- Closes the safety latch of a lifting hook. The latch carries no load; a thumb or a lifting eye pushes it open.
- Datum: the latch's pivot, a 4 mm rivet, with the hook hanging plumb.
- On the rivet's middle sits the hook's boss, 4 mm thick and 8 mm across. The latch is a channel around it, 16.5 mm wide inside.
- The channel's closed side is 5 mm in front of the pivot. Shut, it leans 14.5° forward from plumb; it opens 54.6° towards the hook's shank.
- The shank's face is about 6.5 mm behind the pivot, measured 9 mm below it.
- Force at the latch's tip, 27.5 mm from the pivot: 1 to 2 N shut, 5 N at most when open.
- Oil, damp and grit; no upkeep.
- 40,000 a year.

The hook's boss occupies the middle of the rivet, so one coil goes on each side of it. A single wire forms leg, coil, bridge, second coil of the other hand, and leg. The bridge presses on the shank and the two legs on the latch, so the push is even.

- **Fit.** The coils are 8.2 mm outside and 6.6 mm inside, loose on the rivet even when wound tighter. They leave 4.8 mm for the boss. Overall width is 15.6 mm in the 16.5 mm channel.
- **Force.** The wire is 0.8 mm, with 5.4 turns a side and 45° of preload. That gives about 46 N mm shut, or 46 / 27.5 = 1.7 N at the tip, and about 3.7 N fully open.
- **Stress.** Open, the wire reaches 50 N mm / 0.05 mm³ = 1000 MPa, or about 1100 with its curvature, a little over half its strength. Half the turns would double that and overload it.
- **Pitch.** At 0.85 mm, neighbouring turns stay just apart.
- **Material.** Stainless 301 wire needs no plating in the damp. It is coiled, then stress relieved.

CAD program (CadQuery, mm):

```python
"""Latch spring, drawn as fitted, with the latch shut: the pivot is the origin, Z runs along the rivet, Y up and X forward.

Coil it with both legs leaning 45 degrees further forward than drawn; that is the preload.
"""

import math

import cadquery as cq

SPRING_WIRE, COIL_R, COIL_PITCH, SPRING_LEG, SPRING_ARM, BRIDGE_W, BRIDGE_R = 0.8, 3.7, 0.85, 12, 10, 5.6, 2
LEG_LEAN = 18.8
ARM_LEAN = 14
COIL_WRAP = 5.5 * 360 - LEG_LEAN - ARM_LEAN
COIL_H = COIL_PITCH * COIL_WRAP / 360

turn = cq.Wire.makeHelix(COIL_PITCH, COIL_H / 8, COIL_R).Edges()[0]
coil = [
    turn.moved(
        cq.Location(
            (0, 0, -BRIDGE_W / 2 - COIL_H + i * COIL_H / 8),
            (0, 0, 1),
            LEG_LEAN + i * COIL_WRAP / 8,
        )
    )
    for i in range(8)
]
coil_start, coil_end = coil[0].startPoint(), coil[-1].endPoint()

leg_dir = cq.Vector(-math.sin(math.radians(LEG_LEAN)), math.cos(math.radians(LEG_LEAN)), 0)
leg_end = coil_start - leg_dir * SPRING_LEG
leg = cq.Edge.makeLine(leg_end, coil_start)

arm_dir = cq.Vector(-math.sin(math.radians(ARM_LEAN)), -math.cos(math.radians(ARM_LEAN)), 0)
corner = coil_end + arm_dir * SPRING_ARM
bend_start = corner - arm_dir * BRIDGE_R
bend_end = corner + cq.Vector(0, 0, BRIDGE_R)
bridge = [
    cq.Edge.makeLine(coil_end, bend_start),
    cq.Edge.makeTangentArc(bend_start, arm_dir, bend_end),
    cq.Edge.makeLine(bend_end, cq.Vector(corner.x, corner.y, 0)),
]

half = [leg, *coil, *bridge]
path = cq.Wire.assembleEdges(half + [edge.mirror("XY") for edge in half])

result = (
    cq.Workplane(cq.Plane(origin=leg_end, normal=leg_dir))
    .circle(SPRING_WIRE / 2)
    .sweep(path, transition="transformed")
)
```
